This vertical arm carries a 5 kg tool on a take-out robot; 400 a year. z runs up from its lower end. A size 20 rail, 1,150 long from z = 7, lies along its back on M5 screws every 60 mm and runs in two blocks 220 apart. With the arm down, the lower block is at z = 837 and the tool 188 below the arm, on a wrist of some 2.4 kg. Braking the tool sideways at 8 m/s² may bend it by 2 mm. An end stop sits above the rail on M8 screws at z = 1,180 and 1,204. Both ends take plates on four M5 screws, 33 x 29 apart. A cable bracket on the front uses M5 at z = 846 and 954, 18 apart; three 6 mm and two 4 mm tubes enter there at z = 900, run down inside and leave sideways near the foot. A switch flag uses M4 at z = 164 and 188 on one side.

The arm is lifted at every cycle and has to hide five tubes, so it is a hollow aluminium profile. Some 490 m a year justify a die, and the die puts metal only where it works: 8 mm behind the rail, 5 mm at the front, 6 mm at the sides, and thick corners that take the end screws.

Outside it measures 44 x 40 mm. With its steel rail it has a stiffness of 70,000 x 184,000 + 206,000 x 10,000 = 14.9 x 10⁹ N mm², and it also bends between its blocks. The tool's 40 N at 1,025 mm therefore bend it by 40 x 1,025² x (1,025 + 220) / (3 x 14.9 x 10⁹) = 1.17 mm. The wrist, whose weight sits some 940 mm below the lower block, is braked too and adds 0.50 mm; the arm and its rail, at 4.8 kg/m, add 0.27 mm.

That makes 1.94 mm, just within the 2 mm allowed. It takes the 6 mm side walls to get there: with walls of 2.5 mm the arm is lighter, but bends by 2.35 mm and misses the limit by 0.35 mm. The extra metal lies inside, where the hollow is still 28 mm wide for the five tubes.

An extruded face is not straight enough for a rail. The profile therefore carries 0.5 mm of extra stock on the seat and a raised strip beside it. After sawing to 1,215 mm, the seat and a 3 mm shoulder are milled in one set-up with the threads, and the rail is pushed against that shoulder.

A 22 mm hole lets the tubes in, and a 20 x 55 mm window in the side lets them out.

The part in CadQuery (millimetres):

```python
"""Product arm."""

import math
import cadquery as cq

PITCH = {3: 0.5, 4: 0.7, 5: 0.8, 6: 1, 8: 1.25, 10: 1.5, 12: 1.75}


def both(size, middle=0):
    return middle - size, middle + size


def row(first, step, count):
    return [first + k * step for k in range(count)]


def grid(xs, ys):
    return [(x, y) for x in xs for y in ys]


def tapped_depth(d, length, grip):
    """Blind holes go three pitches past the screw's tip."""
    return math.ceil(length - grip + 3 * PITCH[d])


SHEET = 1.5
RAIL_W = 20
RAIL_PITCH = 60
RAIL_GRIP = 9
SHOULDER_W, SHOULDER_H = 4, 3  # the datum shoulder that is milled with the rail's seat
ARM_RAIL = 1150
STOP_FOOT_T = 10

ARM_D = 44
ARM_W = 40
ARM_L = 1215
ARM_R = 3
ARM_SEAT_WALL, ARM_FRONT_WALL, ARM_SIDE_WALL, ARM_BOSS = 8, 5, 6, 10  # section; the side walls keep the braked tool within 2 mm
ARM_RAIL_Z, ARM_STOP_Z = 7 + ARM_RAIL / 2, 1162
ARM_TOP_T = 8
ARM_END_SCREWS = grid([5.5, ARM_D - 5.5], both(ARM_W / 2 - 5.5))
ARM_WINDOW = (21, 39, 20, 55)  # x, z, width, height: the product arm's tubes come out here
FLAG_Z = 176
FLAG_PAD_T = 3
BRACKET_Z = (854, 946)
BRACKET_HOLE = 20

near, far, half, datum = ARM_SEAT_WALL, ARM_D - ARM_FRONT_WALL, ARM_W / 2, RAIL_W / 2
corners = [
    (near, half - ARM_BOSS),
    (ARM_BOSS, half - ARM_BOSS + 2),
    (ARM_BOSS, half - ARM_SIDE_WALL),
    (ARM_D - ARM_BOSS, half - ARM_SIDE_WALL),
    (ARM_D - ARM_BOSS, half - ARM_BOSS + 3),
    (ARM_D - ARM_BOSS + 3, half - ARM_BOSS),
    (far, half - ARM_BOSS - 2),
]
cavity = cq.Workplane("XY").polyline(corners + [(x, -y) for x, y in corners[::-1]]).close().extrude(ARM_L)
shoulder = cq.Workplane("XY", origin=(-SHOULDER_H, datum, 0)).box(SHOULDER_H, SHOULDER_W, ARM_L, centered=False)

arm = (
    cq.Workplane("XY", origin=(ARM_D / 2, 0, 0))
    .rect(ARM_D, ARM_W)
    .extrude(ARM_L)
    .edges("|Z")
    .fillet(ARM_R)
    .union(shoulder)
    .cut(cavity)
)

seat_face = cq.Workplane("YZ")
front_face = cq.Workplane("YZ", origin=(ARM_D, 0, 0))
side_face = cq.Workplane("XZ", origin=(0, ARM_W / 2, 0))
top_face = cq.Workplane("XY", origin=(0, 0, ARM_L))
bottom_face = cq.Workplane("XY")

# window for the tubes
x, z, width, height = ARM_WINDOW
arm = arm.copyWorkplane(side_face).pushPoints([(x, z)]).slot2D(height, width, 90).cutBlind(ARM_SIDE_WALL)

# bracket hole
arm = (
    arm.copyWorkplane(front_face)
    .pushPoints([(0, sum(BRACKET_Z) / 2)])
    .circle((BRACKET_HOLE + 2) / 2)
    .cutBlind(-ARM_FRONT_WALL - 3)
)

# rail screws
count = int((ARM_RAIL - 40) // RAIL_PITCH) + 1
arm = (
    arm.copyWorkplane(seat_face)
    .pushPoints(grid([0], row(ARM_RAIL_Z - (count - 1) * RAIL_PITCH / 2, RAIL_PITCH, count)))
    .circle(5 / 2)
    .cutBlind(tapped_depth(5, 16, RAIL_GRIP))
)

# stop screws
arm = (
    arm.copyWorkplane(seat_face)
    .pushPoints(grid([0], [ARM_STOP_Z + 18, ARM_STOP_Z + 42]))
    .circle(8 / 2)
    .cutBlind(tapped_depth(8, 20, STOP_FOOT_T))
)

# top and bottom screws
arm = arm.copyWorkplane(top_face).pushPoints(ARM_END_SCREWS).circle(5 / 2).cutBlind(-tapped_depth(5, 20, ARM_TOP_T))
arm = arm.copyWorkplane(bottom_face).pushPoints(ARM_END_SCREWS).circle(5 / 2).cutBlind(tapped_depth(5, 16, 4.5))

# bracket screws
arm = (
    arm.copyWorkplane(front_face)
    .pushPoints(grid(both(9), [BRACKET_Z[0] - 8, BRACKET_Z[1] + 8]))
    .circle(5 / 2)
    .cutBlind(-13)
)

# flag screws
arm = (
    arm.copyWorkplane(side_face)
    .pushPoints(grid([5.5], both(12, FLAG_Z)))
    .circle(4 / 2)
    .cutBlind(tapped_depth(4, 12, FLAG_PAD_T + SHEET))
)

result = arm
```
